Every wheel of this toy tank is a pair of equal discs on one axle, with a beam and the track's chain between them. Design the disc.

- Datum z = 0 is the disc's inner face, 4.0 mm from the middle of the track; Z points away from the beam.
- The axle is a cross 4.7 mm across with 1.8 mm ribs. It passes z = 0 and goes on to at least z = 5.9.
- Treads ride on the disc at 24 mm diameter. The chain under them, 7.6 mm wide, runs between the two inner faces and must find its way in.
- Skirt and frame leave 8 mm outward from z = 0. At the front wheel a plate of the skirt lies in front of the rim and leaves only 4.8 mm, from 4.1 mm off the axle's middle.
- The disc stays on the axle by itself, yet a child can push it on and pull it off.
- Worst load: 20 N on the rim, from someone leaning on the tank.
- 1.2 million a year.

A tight cross hole in a stiff hub would vary from shot to shot between loose and immovable, so the grip is made springy. On the inner side a 1.9 mm slot parts the 7.2 mm hub into two jaws, 2.3 mm high. Only their last 0.8 mm grips, 0.06 mm under the axle's size, on two of its four tips. The rest of the hole is 0.04 mm clear. I estimate a grip of about 13 N, to be tested.

The rim is 1.5 mm thick on a 1.5 mm web, which keeps the cooling even. A chamfer, 1.0 mm in and 0.8 mm high, leads the chain in between the discs. Outside, the hub stands out another 2.0 mm and steadies the disc on its axle, 5.8 mm in all.

ABS is stiff enough for the rim load. The disc comes from a two-plate mould, parted at the top of the chamfer, with blades on the core for the slot.

The model, in CadQuery:

```python
"""Wheel disc. A wheel: the treads ride on its rim. Hollow toward the beam at z = 0, flat outside, with a cross hole in its hub."""

import math
import cadquery as cq

PLAY = 0.1  # the axle's room on each side in a round hole, and in all across its ribs in the disc
DRAFT = 0.6  # degrees
TAPER = math.tan(math.radians(DRAFT))
HOLE_D = 4.9
AXLE_RIB = 1.8
WHEEL_AXLE_D = HOLE_D - 2 * PLAY  # 0.1 under the standard, to run in a moulded hole
DISC_D, DISC_T, DISC_WEB, DISC_RIM = 24.0, 3.8, 1.5, 1.5
HUB_D, HUB_H = 7.2, 2.0
HUB_CLUTCH, HUB_LAND, HUB_PLAY = 0.06, 0.8, 0.04
RIM_LEAD, RIM_LEAD_H = 1.0, 0.8  # a chamfer leads the chain in between the discs


def turned(*corners):
    """A solid of revolution about Z through corners (diameter, z)."""
    return (
        cq.Workplane("XZ")
        .polyline([(d / 2, z) for d, z in corners])
        .close()
        .revolve(360, (0, 0, 0), (0, 1, 0))
    )


def cross(d, rib, length):
    """A length of cross axle, standing on z = 0."""
    return (
        cq.Workplane("XY")
        .rect(d + 1, rib)
        .extrude(length)
        .union(cq.Workplane("XY").rect(rib, d + 1).extrude(length))
        .intersect(cq.Workplane("XY").circle(d / 2).extrude(length))
    )


lean, web = 2 * TAPER * DISC_T, DISC_T - DISC_WEB
inside = DISC_D - 2 * DISC_RIM
disc = turned((0, 0), (HUB_D, 0), (HUB_D, web), (inside, web), (inside, 0), (DISC_D - 2 * RIM_LEAD, 0), (DISC_D, RIM_LEAD_H),
              (DISC_D - lean, DISC_T), (HUB_D, DISC_T), (HUB_D, DISC_T + HUB_H), (0, DISC_T + HUB_H))
disc = (
    disc
    .cut(cross(WHEEL_AXLE_D - HUB_CLUTCH, AXLE_RIB + PLAY, web))
    .cut(cq.Workplane("XY").rect(DISC_D / 2, AXLE_RIB + PLAY).extrude(web))
    .cut(cross(WHEEL_AXLE_D + HUB_PLAY, AXLE_RIB + PLAY, DISC_T + HUB_H).translate((0, 0, HUB_LAND)))
)

result = disc
```
